- A detector lift slides along a fixed bracket whose two legs enter through the lift's rear window. This part fills the middle of that window, between the legs.
- Datum: centreline and lower edge of the window, which is 206 mm wide and 621 mm high.
- Inner faces of the legs: ±84 mm at the closest.
- The bracket sweeps from 79 to 509 mm above the datum. In depth it leaves a 19 mm slot between screw heads and a rear web.
- Standoffs with M5 threads at ±68 mm, 21 and 571 mm up.
- A keeper plate lies behind the window's top from 604 mm upward.
- Flexible lips close the side slots from ±83 mm outward, but only from 280 mm above the datum to the window's top. Below that the slots are open.
- Grey, wiped clean. 150 a year.

The bracket must pass along most of the part, so it can be held only near its ends. A flat strip does this: 164 mm wide and 618 mm long, with four 5.5 mm holes over the standoffs. All four lie outside the bracket's sweep.

The width leaves 2 mm to each leg, and only 1 mm to the lips, so the side slots stay covered from 280 mm up. Below the lips they are open, 21 mm wide on each side; the strip can't close them, as the legs pass there from 79 mm up, and a foot widened below that would not fit between the legs when the strip is slid in from above. The upper end stops 3 mm short of the window's edge and laps the keeper by 14 mm, which closes the gap and backs the strip against a push there.

I use 2 mm 5052-H32 sheet. With the screw heads it takes under 5 mm of the 19 mm slot, and it cannot rust where the powder coat gets scratched. Laser cutting needs no tool, and 4 mm corner radii take off the sharp points.

CAD program (FreeCAD, mm):

```python
"""Lift strip. The window's lower edge lies at z = 514 and its centreline at x = 0; the face on the standoffs is y = 0."""

import FreeCAD as App
import Part
from FreeCAD import Vector

NEAR = Vector(0, -1, 0)


def grid(us, vs):
    return [(u, v) for u in us for v in vs]


def both(half, middle=0):
    return middle - half, middle + half


CLEAR = {3: 3.4, 4: 4.5, 5: 5.5, 6: 6.6, 8: 9, 10: 11, 12: 13.5, 16: 17.5, 20: 22}  # ISO 273, medium
TOWER_Z = (514, 1188)
TOWER_WINDOW, STRIP_HALF, STRIP_THICK = (both(103), (TOWER_Z[0], 1135)), 82, 2
STAY_Z = (610, 1010)
STAY_REACH = 75
STAY_STRIP_X = 68


def stay_rows():
    return STAY_Z[0] - STAY_REACH, STAY_Z[1] + STAY_REACH


strip = Part.makeBox(
    2 * STRIP_HALF,
    STRIP_THICK,
    TOWER_WINDOW[1][1] - 3 - TOWER_Z[0],
    Vector(-STRIP_HALF, -STRIP_THICK, TOWER_Z[0]),
)
corners = [e for e in strip.Edges if abs(e.Length - STRIP_THICK) < 1e-6]
strip = strip.makeFillet(4, corners)

holes = [
    Part.makeCylinder(CLEAR[5] / 2, STRIP_THICK, Vector(x, 0, z), NEAR)
    for x, z in grid(both(STAY_STRIP_X), stay_rows())
]
strip = strip.cut(holes)

result = strip
Part.show(result)
```
